- A drone's battery feeds it through two heavy plugs that hang just inside the battery door. This part, on the door, must keep both from working out in flight, and must stop the door from shutting if either isn't fully home.
- Datum: middle of the door's top edge, inner face; y into the box, z up, mm. The door is 2 thick.
- The plugs' undersides lie at z -25. They are centred at x ±36 and start at y 24.
- Leads, 9 thick, leave each plug downward and start at y 28.5. They mustn't be touched.
- The door has one 3.2 hole, at x 13, z -5. It hinges at its lower edge.
- A hurried user may push with 50 N on a plug that isn't home.
- It must insulate.
- 100 a year.

Two fingers reach in from the door and stand under the plugs. Their tops lie at z -26.5, so a seated plug has 1.5 mm of air and a loose one can't drop further. A plug that hangs lower meets the finger and holds the door open. Each finger ends at y 27.5: 3.5 mm under the plug, and 1 mm short of its leads.

The fingers are 16 mm wide and taper from 14 mm high at the root to 4 at the tip. 50 N at the tip then bends a finger with only about 3 MPa at its weakest section.

A 3 mm back plate joins them and hooks over the door's top edge. The hook keeps the part from turning, so the single hole suffices, with a tapping screw in a boss 10 mm deep.

PA12 insulates and is tough. Sintering from powder makes hook, boss and fingers in one piece, and 100 a year wouldn't repay a mould.

CAD program (OpenSCAD, mm):

```openscad
// Plug keeper. It hooks over the door's top edge, where its origin lies. The door doesn't shut on a plug that isn't home.

$fn = 96;
eps = 0.01;

ARM_Z = 490;
LEAD_IN = 0.5;
PLATE_T = 3;
BLOCK_H = 44;
BELLY_Z = ARM_Z - BLOCK_H / 2 - PLATE_T;
PACK_WAYS = [for (x = [-36, 36]) [x, -108]];
BOX_Y = 141;
PANEL_T = 2;
DOOR_Z = [290, 438];
// from the middle of the door's top edge
KEEPER_SCREW = [13, -5];
KEEPER_BOSS = [8, 10];
KEEPER_T = 3;
// wide, and high at root and tip; the shut door holds a finger under each pack plug
KEEPER_FINGER = [16, 14, 4];
KEEPER_GAP = 1.5;
KEEPER_REACH = 3.5;
QS10 = [36, 18, 30, 10];
SOCKET_FLANGE = [66, 24, 5];
SOCKET_MOUTH_Z = BELLY_Z + PLATE_T + SOCKET_FLANGE[2] - QS10[2];
TAPPING_PILOT = 2.3;

wide = KEEPER_FINGER[0];
root = KEEPER_FINGER[1];
tip = KEEPER_FINGER[2];
plug_x = PACK_WAYS[1][0];
plug_y = PACK_WAYS[1][1];
top = SOCKET_MOUTH_Z - QS10[2] - KEEPER_GAP - DOOR_Z[1];
reach = BOX_Y + plug_y - QS10[1] / 2 + KEEPER_REACH;

// Extrudes a (y, z) profile along x, centred on x = 0.
module along_x(length) {
    rotate([90, 0, 90])
        linear_extrude(height = length, center = true)
            children();
}

module hook() {
    along_x(2 * plug_x + wide)
        polygon([
            [0, top - root],
            [KEEPER_T, top - root],
            [KEEPER_T, PANEL_T],
            [-PANEL_T, PANEL_T],
            [-PANEL_T, 0],
            [0, 0]
        ]);
}

module finger() {
    underside = [KEEPER_T - reach, tip - root];  // from tip to root
    along_x(wide)
        polygon([
            [0, top - root],  // rooted in the plate
            [KEEPER_T, top - root],
            [reach, top - tip] + LEAD_IN * underside / norm(underside),
            [reach, top - tip + LEAD_IN],
            [reach, top - LEAD_IN],
            [reach - LEAD_IN, top],
            [0, top]
        ]);
}

module at_screw() {
    translate([KEEPER_SCREW[0], 0, KEEPER_SCREW[1]])
        rotate([-90, 0, 0])
            children();
}

difference() {
    union() {
        hook();
        for (way = PACK_WAYS)
            translate([way[0], 0, 0])
                finger();
        at_screw()
            cylinder(d = KEEPER_BOSS[0], h = KEEPER_BOSS[1]);
    }
    at_screw()
        translate([0, 0, -eps])
            cylinder(d = TAPPING_PILOT, h = KEEPER_BOSS[1] + 2 * eps);
}
```
